- When the nose motor of a drone stops, this spring folds one propeller blade back and holds it there, clear of the ground in a landing.
- Datum: the blade's pivot axis, midway across the yoke.
- Yoke: 15 mm wide along the pivot and 10 mm thick; its front face is free from the pivot inward.
- Bush on the pivot, outside the yoke: 5.8 mm across, 9.3 mm long up to an 8.5 mm flange.
- Blade: root 8 mm wide and 7.2 mm thick, free beyond 5 mm from the pivot. It weighs 11 g, with its centre of mass 55 mm from the pivot.
- Travel: 65° from folded to open. Spinning opens it, at up to 9,000 rpm.
- Dew, drizzle and grass.
- 120 a year.

The blade's weight asks for 0.108 N x 55 mm, about 6 N mm. I aim for 18 N mm folded, so that it stays back in a bumpy landing.

A torsion coil round the bush needs room only beside the yoke. It is bent in one run from 0.7 mm stainless spring wire, type 301, which stands the wet without plating. Six turns and a little more, at 7.5 mm mean diameter, give about 16 N mm a radian. The legs are therefore set 64° past the folded position. Open, the spring is wound 129° and gives some 36 N mm; the wire then sees about 1,100 MPa, which hard-drawn 301 carries.

Opening winds the coil tighter, and it still clears the bush. A pitch of 0.8 mm keeps the turns from rubbing. One leg hooks over the yoke's front face 8 mm inward of the pivot, the other over the blade's root 8.5 mm out. The bends have a 1 mm radius.

Each hook lies 7 mm over its face, because the coil has 3.06 mm of room to slide out to the bush's flange. At 9,000 rpm the spring's 0.56 g, centred 10.2 mm to the side of the propeller's axis, push it that way with about 5 N, more than friction can be trusted to hold. Hooks that lay only 3 mm over would slip off, and a blade whose spring has slipped no longer folds. With the coil against the flange, 3.9 mm of hook still lie on the yoke. The blade's hook, at the coil's other end, can move 0.6 mm further as the turns close up, and keeps 3.3 mm.

The model, in CadQuery:

```python
"""Blade spring, drawn as it lies with the blade folded, already wound 64°.
Unloaded, the blade's leg stands 64° past this, and the coil has 5.93 turns at 7.7 mm mean diameter: wind it to that shape."""

import math
import cadquery as cq

SIDES = -1, 1
YOKE_T = 10
YOKE_W = 15
FOLD = 65
BLADE_ROOT = (10, 3.6)
SPRING_WIRE = 0.7
SPRING_R = 3.75
SPRING_PITCH = 0.8
SPRING_TURNS = 6
HOOK_R = 1
HOOK_X = (-8, 8.5)
HOOK_END = (-0.5, 3)  # 7 mm over each face, so that the hooks stay on when the coil slides out to the bush's flange


def turn(angle):
    return cq.Location((0, 0, 0), (0, 1, 0), angle)


def spot(at, x=0, y=0, z=0):
    return cq.Vector((at * cq.Location((x, y, z))).toTuple()[0])


def spring_layout():
    """About the pivot, with the blade folded: the corners from the hook on the yoke to the coil, the coil's start and wrap in degrees, and the corners on to the hook on the blade."""
    yoke = cq.Vector(HOOK_X[0], 0, -(YOKE_T + SPRING_WIRE) / 2)
    blade = spot(turn(-FOLD), HOOK_X[1], 0, -BLADE_ROOT[1] - SPRING_WIRE / 2)
    start, end = (math.degrees(math.atan2(hook.z, hook.x) + s * math.acos(SPRING_R / hook.Length)) for hook, s in zip((yoke, blade), SIDES))
    wrap, near = (start - end) % 360 + 360 * SPRING_TURNS, -YOKE_W / 2 - 1
    far = near - wrap / 360 * SPRING_PITCH
    return ([yoke + cq.Vector(0, HOOK_END[0], 0), yoke + cq.Vector(0, far, 0), spot(turn(-start), SPRING_R, far)], start, wrap,
            [spot(turn(-end), SPRING_R, near), blade + cq.Vector(0, near, 0), blade + cq.Vector(0, HOOK_END[1], 0)])


first, start, wrap, last = spring_layout()
coil = cq.Wire.makeHelix(SPRING_PITCH, wrap / 360 * SPRING_PITCH, SPRING_R).moved(
    cq.Location((0, first[-1].y, 0)) * turn(-start) * cq.Location((0, 0, 0), (1, 0, 0), -90)
)
path = cq.Wire.assembleEdges(
    cq.Wire.makePolygon(first).fillet(HOOK_R).Edges()
    + coil.Edges()
    + cq.Wire.makePolygon(last).fillet(HOOK_R).Edges()
)
spring = (
    cq.Workplane("ZX", origin=first[0].toTuple())
    .circle(SPRING_WIRE / 2)
    .sweep(cq.Workplane(obj=path), transition="transformed")
)

result = spring
```
